Inside a fuel tap, this plug receives petrol at its small end and lets it out sideways, or blocks it after a quarter turn. It runs in a soft lining, 7.4 mm in bore at the port with 10° a side, from 4.2 mm on the small side of the port to 3.4 mm on the large side; the lining's 3.5 mm port has a raised bead, 5.3 mm across and 0.2 mm high, and a blind port opposite has the same. Beyond the large end, the spindle's nose starts 5.6 mm from the port, with a drive socket 8.1 mm across, its hub 6.3 mm and its two wings 2.9 and 3.9 mm wide, and a 5 mm spring presses with 13 N at 12.1 mm. The socket narrows by 1.5° a side to its floor at 13.4 mm; with the tap open, its narrow wing points to the side of the port that leads on. Drive torque is 0.08 to 0.14 N m; -20 to 60 °C; 200,000 a year.

Acetal slides well, resists petrol and can be moulded to size, so the cone needs no machining. One mould half forms the whole cone, which leaves no seam on the sealing face. The gate sits on a 0.8 mm straight land behind it.

A 3.9 mm bore from the small end meets a 3.4 mm side port. The port's mouth flares at 45° so that it rides over the beads. After a quarter turn about 1.8 mm of plain wall still separates the mouth from either port of the lining.

The back face is at 4.5 mm, 1.1 mm short of the spindle, so the plug can float to its seat. Its tongue slides in the socket with 0.18 mm play a side. Two opposite wings drive without side load, and their unequal widths, 2.6 and 3.6 mm, allow only one way in, with the side port on the narrow wing's side. A 3.2 mm recess cores the tongue, and the spring bears on the rim round it.

CAD program (FreeCAD, mm):

```python
"""Plug."""

from math import hypot, radians, sqrt, tan

import FreeCAD as App
import Part
from FreeCAD import Vector

DRAFT = 1.5
SEAT_D = 9.8
TAPER = 10
PACKING_T = 1.2
PLUG_X0, PLUG_X1, PLUG_WEB, GATE_LAND = -4.6, 4.5, 1.8, 0.8
PLUG_BORE, PLUG_PORT, PLUG_FLARE = 3.9, 3.4, 45  # the port's flared mouth rides over the beads
TONGUE_D, TONGUE_HUB, TONGUE_BORE, TONGUE_X = 7.8, 6, 3.2, 12.1
WINGS = (2.6, 3.6)


def slope(length, angle=DRAFT):
    """What a diameter gains over a length, at this angle a side."""
    return 2 * length * tan(radians(angle))


def seat_d(x):
    return SEAT_D + slope(x, TAPER)


def plug_d(x):
    return seat_d(x) - 2 * PACKING_T


def cone(d0, x0, d1, x1):
    """A cone along the x axis, from diameter d0 at x0 to d1 at x1."""
    return Part.makeCone(d0 / 2, d1 / 2, x1 - x0, Vector(x0, 0, 0), Vector(1, 0, 0))


def edges_at(shape, x):
    """The edges that lie across the x axis at x."""
    return [e for e in shape.Edges if abs(e.CenterOfMass.x - x) < 0.01]


def tongue_outline(x, inset):
    """The tongue's section at x, drawn in by the inset all round."""
    tip, hub = TONGUE_D / 2 - inset, TONGUE_HUB / 2 - inset
    a, b = (width / 2 - inset for width in WINGS)
    hub_a, tip_a = sqrt(hub**2 - a**2), sqrt(tip**2 - a**2)
    hub_b, tip_b = sqrt(hub**2 - b**2), sqrt(tip**2 - b**2)
    p1, p2 = Vector(x, a, -hub_a), Vector(x, b, hub_b)
    p3, p4 = Vector(x, b, tip_b), Vector(x, -b, tip_b)
    p5, p6 = Vector(x, -b, hub_b), Vector(x, -a, -hub_a)
    p7, p8 = Vector(x, -a, -tip_a), Vector(x, a, -tip_a)
    curves = [
        Part.Arc(p1, Vector(x, hub, 0), p2),
        Part.LineSegment(p2, p3),
        Part.Arc(p3, Vector(x, 0, tip), p4),
        Part.LineSegment(p4, p5),
        Part.Arc(p5, Vector(x, -hub, 0), p6),
        Part.LineSegment(p6, p7),
        Part.Arc(p7, Vector(x, 0, -tip), p8),
        Part.LineSegment(p8, p1),
    ]
    return Part.Wire([c.toShape() for c in curves])


def tongue(x0, x1):
    """The plug's tongue. Two wings drive with no side load; they differ in width, so the plug goes in one way only."""
    outlines = [tongue_outline(x0, 0), tongue_outline(x1, slope(x1 - x0) / 2)]
    return Part.makeLoft(outlines, True)


def plug_bore():
    end = PLUG_X1 - PLUG_WEB
    bore = cone(PLUG_BORE, PLUG_X0, PLUG_BORE - slope(end - PLUG_X0, 1), end)
    return bore.makeFillet(0.4, edges_at(bore, end))


def plug_port():
    throat = 0.9 - plug_d(0) / 2
    mouth = Part.makeCone((PLUG_PORT + slope(2, PLUG_FLARE)) / 2, PLUG_PORT / 2, 2, Vector(0, 0, throat - 2))
    port = Part.makeCone(PLUG_PORT / 2, (PLUG_PORT - slope(-throat, 1)) / 2, -throat, Vector(0, 0, throat))
    return mouth.fuse(port)


def plug_recess():
    recess = cone(TONGUE_BORE - slope(TONGUE_X - PLUG_X1, 1), PLUG_X1, TONGUE_BORE, TONGUE_X)
    return recess.makeFillet(0.4, edges_at(recess, PLUG_X1))


land = PLUG_X1 - GATE_LAND
plug = cone(plug_d(PLUG_X0), PLUG_X0, plug_d(land), land)
plug = plug.fuse(Part.makeCylinder(plug_d(land) / 2, GATE_LAND, Vector(land, 0, 0), Vector(1, 0, 0)))
plug = plug.makeFillet(0.3, edges_at(plug, PLUG_X0))
plug = plug.fuse(tongue(PLUG_X1, TONGUE_X))

# the tongue's root, inside the shoulder's rim
root = [e for e in edges_at(plug, PLUG_X1) if hypot(e.Vertexes[0].Y, e.Vertexes[0].Z) < 4.1]
plug = plug.makeFillet(0.3, root)
plug = plug.makeChamfer(0.35, edges_at(plug, TONGUE_X))

result = plug.cut(plug_bore()).cut(plug_port()).cut(plug_recess())
Part.show(result)
```
